This part joins a drone's motor to its arm and houses the speed controller. Datum: the motor's axis is z, the arm tube's axis is x, and they cross at the origin.

- Tube: 28 mm outside, ending at x = -44, with a 3.1 mm hole on top at x = -52 that sets the rotor's angle.
- Motor: its foot sits at z = 14, with a 20 mm pilot, four M3 threads on a 32 mm circle at 45°, and four air slots 8 mm wide on radius 23.5, centred on x and y, with 44° between end centres.
- Controller: a disc 64 x 1.6 mm with its underside at z = -11; M3 holes on radius 28 at 45°. Two of them also hold a 71 mm cover below.
- Leads pass through a 16 mm bush, 11 mm long, at the tube's end.
- A lamp window 12 mm wide faces +x, from z = -11 to 3.
- Loads: 51 N upward, 1.3 N m about z.
- Outdoors, in drizzle; 72 a year.

Tube clamp, motor seat and controller housing have to stay in line, so I mill them as one piece of 6061. The socket is cut on the block's end, the pod from below and the deck from above.

The socket grips 26 mm of tube with a wall of about 2.5 mm. A 2 mm slit runs through a lug below it, where an M3 screw pinches it shut. The lug's 4.5 mm blend would lift the edge of the screw's 5.5 mm head by 0.14 mm, so the head sits on a spot-face 6.5 mm across, sunk 0.1 mm into the lug's side. The rivet hole on top fixes the angle. At the socket's floor, thrust bends the mount with only 51 N x 44 mm = 2.2 N m.

The pod is 71 mm across with a 2.5 mm wall, and its deck is 3 mm thick. Slots in the deck match the motor's, so air reaches the controller. Drizzle does too, and the mount can't keep it off the live board, so I ask the controller's designer for a waterproof silicone coating, about 0.1 mm thick on both faces. It is brushed on once the leads are joined, so that it covers their joints too, and before the board is fitted. It stays off the places where bosses, screws and cover bear, so that the board still lies flush. Four bosses grow out of the wall, with 3.5 mm blends that a cutter can reach. The board lies against them in a recess 1.6 mm deep, flush with the lower edge, so the cover closes flat. The lamp window is open at the bottom, so its lens slides in from there.

The model, in FreeCAD:

```python
"""Motor mount."""

import math
import FreeCAD as App
import Part
from FreeCAD import Vector

M3_CLEAR, M3, M3_PITCH = 3.4, 3, 0.5
WIDE_LEAD_IN = 0.8  # where the tube enters
BOARD_T = 1.6
RIVET_HOLE = 3.1
SOCKET_BORE = 28.1
POD_D, POD_WALL, POD_TOP, POD_BOTTOM, POD_DECK = 71, 2.5, 14, -11, 3
SOCKET_D, SOCKET_MOUTH, SOCKET_FLOOR, SOCKET_BACK, NECK_BORE, NECK_BLEND = 33, -70, -44, -40, 16, 5.2
LUG_W, LUG_BOTTOM, LUG_END, LUG_BLEND, SLIT_W, SLIT_END = 16, -22.5, -58, 4.5, 2, -49
PINCH_AT, POD_RIVET = (-64, -18.5), -52
PINCH_FACE_D, PINCH_FACE_SINK = 6.5, 0.1  # seats the pinch screw's head clear of the lug's blend
POD_BOSS_R, POD_BOSS_D, POD_BOSS_BLEND, POD_THREAD = 28, 7, 3.5, 8
ESC_Z = POD_BOTTOM
LENS_W = 12
LENS_TOP = 3
VENT_R, VENT_W, VENT_ARC = 23.5, 8, 44
MOTOR_PCD = 32
MOTOR_PILOT = 20
X, Y, Z = Vector(1, 0, 0), Vector(0, 1, 0), Vector(0, 0, 1)


def polar(r, angle, z=0):
    return Vector(r * math.cos(math.radians(angle)), r * math.sin(math.radians(angle)), z)


def both(half):
    return -half, half


def block(xs, ys, zs):
    """A block between limits."""
    (x0, x1), (y0, y1), (z0, z1) = xs, ys, zs
    return Part.makeBox(x1 - x0, y1 - y0, z1 - z0, Vector(x0, y0, z0))


def rod(d, start, way, length):
    return Part.makeCylinder(d / 2, abs(length), start, way * length)


def outline(*curves):
    """A face inside lines (two points) and arcs (three points)."""
    edges = [Part.LineSegment(*c) if len(c) == 2 else Part.Arc(*c) for c in curves]
    return Part.Face(Part.Wire([e.toShape() for e in edges]))


def flip(p):
    return Vector(p.x, -p.y, p.z)


def keyhole(d, width, end, blend):
    """A disc with a straight neck out to x = end, blended where they meet."""
    r, y = d / 2, width / 2
    centre = Vector(-math.sqrt((r + blend) ** 2 - (y + blend) ** 2), y + blend, 0)
    corner = Vector(end, y, 0)
    a = Vector(centre.x, y, 0)
    b = centre - (Y + Vector(centre).normalize()).normalize() * blend
    c = centre * (r / (r + blend))
    return outline(
        (corner, a),
        (a, b, c),
        (c, Vector(r, 0, 0), flip(c)),
        (flip(c), flip(b), flip(a)),
        (flip(a), flip(corner)),
        (flip(corner), corner),
    )


def arc_slot(r, middle, arc, width):
    start, end, half = middle - arc / 2, middle + arc / 2, width / 2
    return outline(
        (polar(r + half, start), polar(r + half, middle), polar(r + half, end)),
        (polar(r + half, end), polar(r, end) + polar(half, end + 90), polar(r - half, end)),
        (polar(r - half, end), polar(r - half, middle), polar(r - half, start)),
        (polar(r - half, start), polar(r, start) + polar(half, start - 90), polar(r + half, start)),
    )


POD_BOSSES = [45, 225, 135, 315]
MOTOR_HOLES = [polar(MOTOR_PCD / 2, a) for a in (45, 135, 225, 315)]


def motor_vents():
    return [arc_slot(VENT_R, a, VENT_ARC, VENT_W) for a in (0, 90, 180, 270)]


def pod_boss():
    """The plan of a boss on +x, blended into the pod's wall."""
    r, y, blend = POD_D / 2 - POD_WALL, POD_BOSS_D / 2, POD_BOSS_BLEND
    centre = Vector(math.sqrt((r - blend) ** 2 - (y + blend) ** 2), y + blend, 0)
    start = Vector(POD_BOSS_R, y, 0)
    a = Vector(centre.x, y, 0)
    b = centre + (Vector(centre).normalize() - Y).normalize() * blend
    c = centre * (r / (r - blend))
    return outline(
        (start, a),
        (a, b, c),
        (c, Vector(r, 0, 0), flip(c)),
        (flip(c), flip(b), flip(a)),
        (flip(a), flip(start)),
        (flip(start), Vector(POD_BOSS_R - y, 0, 0), start),
    )


def pod_room():
    """The room under the deck, with the bosses standing clear of the board."""
    top = POD_TOP - POD_DECK
    room = rod(POD_D - 2 * POD_WALL, Vector(0, 0, POD_BOTTOM), Z, top - POD_BOTTOM)
    boss_bottom = POD_BOTTOM + BOARD_T
    boss = pod_boss().translated(Z * boss_bottom).extrude(Z * (top - boss_bottom))
    for angle in POD_BOSSES:
        room = room.cut(boss.rotated(Vector(0, 0, 0), Z, angle))
    return room


def socket_room():
    """The tube's bore with its lead-in, and the neck's bore behind it."""
    r, neck_end = SOCKET_BORE / 2, SOCKET_FLOOR + 20
    profile = Part.makePolygon([
        Vector(SOCKET_MOUTH, 0, 0),
        Vector(SOCKET_MOUTH, 0, -r - WIDE_LEAD_IN),
        Vector(SOCKET_MOUTH + WIDE_LEAD_IN, 0, -r),
        Vector(SOCKET_FLOOR, 0, -r),
        Vector(SOCKET_FLOOR, 0, -NECK_BORE / 2),
        Vector(neck_end, 0, -NECK_BORE / 2),
        Vector(neck_end, 0, 0),
        Vector(SOCKET_MOUTH, 0, 0),
    ])
    return Part.Face(profile).revolve(Vector(0, 0, 0), X, 360)


def slit():
    mouth, end, side = Vector(SOCKET_MOUTH, SLIT_W / 2, 0), Vector(SLIT_END, SLIT_W / 2, 0), SLIT_W / 2
    plan = outline(
        (mouth, end),
        (end, Vector(SLIT_END + side, 0, 0), flip(end)),
        (flip(end), flip(mouth)),
        (flip(mouth), mouth),
    )
    return plan.extrude(Z * LUG_BOTTOM)


pod = keyhole(POD_D, SOCKET_D, SOCKET_BACK, NECK_BLEND)
pod = pod.translated(Z * POD_BOTTOM).extrude(Z * (POD_TOP - POD_BOTTOM))

# the lug hangs down from the socket
socket = keyhole(SOCKET_D, LUG_W, LUG_BOTTOM, LUG_BLEND).rotated(Vector(0, 0, 0), Y, -90)
socket = socket.translated(X * SOCKET_MOUTH).extrude(X * (SOCKET_BACK - SOCKET_MOUTH))

mount = pod.fuse(socket)

pinch = Vector(PINCH_AT[0], 0, PINCH_AT[1])
cuts = [
    block((LUG_END, SOCKET_BACK), both(POD_D), (LUG_BOTTOM, -SOCKET_D / 2)),
    pod_room(),
    block((POD_BOSS_R, POD_D), both(LENS_W / 2), (POD_BOTTOM, LENS_TOP)),
    socket_room(),
    slit(),
    rod(M3_CLEAR, pinch, Y, -LUG_W),
    rod(M3, pinch, Y, LUG_W),
    rod(PINCH_FACE_D, pinch + Y * (PINCH_FACE_SINK - LUG_W / 2), Y, -LUG_W),
    rod(RIVET_HOLE, Vector(POD_RIVET, 0, 0), Z, SOCKET_D),
    rod(MOTOR_PILOT, Vector(0, 0, 0), Z, POD_TOP),
]
for at in MOTOR_HOLES:
    cuts.append(rod(M3_CLEAR, at, Z, POD_TOP))
for angle in POD_BOSSES:
    at = polar(POD_BOSS_R, angle, ESC_Z + BOARD_T)
    cuts.append(rod(M3, at, Z, POD_THREAD))
    cuts.append(rod(M3 - M3_PITCH, at, Z, POD_THREAD + 2))
for vent in motor_vents():
    cuts.append(vent.translated(Z * (POD_TOP - POD_DECK)).extrude(Z * POD_DECK))

for tool in cuts:
    mount = mount.cut(tool)

result = mount.removeSplitter()
Part.show(result)
```
